A hollow shaft in a robot's elbow runs in a 6812 ball bearing, 60 x 78 x 10. The bearing must take the shaft's end thrust both ways, about 0.2 kN. One side of its outer ring lies against a shoulder; design what holds the other.

Heights are from the outer ring's free face, outward positive.

1. The aluminium housing's face lies at -0.2, in a round recess of 102 mm centred on the bearing.
2. It has four M4 threads, 8.8 mm deep, on a circle of 90 mm.
3. A pulley turns with the shaft. Its hub is 65 mm across where it passes; its toothed rim, 75 mm across, begins at height 6.
4. Closed belt case, dry, some rubber dust.
5. 400 a year.

A flat ring does this. It is laser cut from 3 mm S235 and zinc plated; nothing here needs a turned face.

The bore is 73 mm, so the ring covers the outer 2.5 mm of the bearing's 78 mm ring and clears the turning hub by 4 mm all round. The outside is 100 mm and drops into the 102 mm recess. Four 4.5 mm holes on the 90 mm circle match the threads.

The housing lies 0.2 mm below the bearing, so the screws press the plate on the bearing first and the outer ring is truly clamped, whatever its width tolerance. At 0.2 kN each screw carries some 50 N, which is little for M4.

With button heads 2.2 mm high the assembly ends at 5.2 mm, short of the pulley's rim at 6.

The part in CadQuery (millimetres):

```python
"""J4 retainer."""

import cadquery as cq

CLEAR = {3: 3.4, 4: 4.5, 5: 5.5, 6: 6.6, 8: 9, 10: 11, 16: 18}

PLATE_T = 3
J4_BEARING = (60, 78, 10)
J4_RETAINER_D = 100
J4_RETAINER_PCD = 90

result = (
    cq.Workplane("XY")
    .circle(J4_RETAINER_D / 2)
    .circle((J4_BEARING[1] - 5) / 2)
    .extrude(PLATE_T)
    .faces(">Z")
    .workplane(origin=(0, 0, PLATE_T))
    .polarArray(J4_RETAINER_PCD / 2, 0, 360, 4)
    .hole(CLEAR[4])
)
```
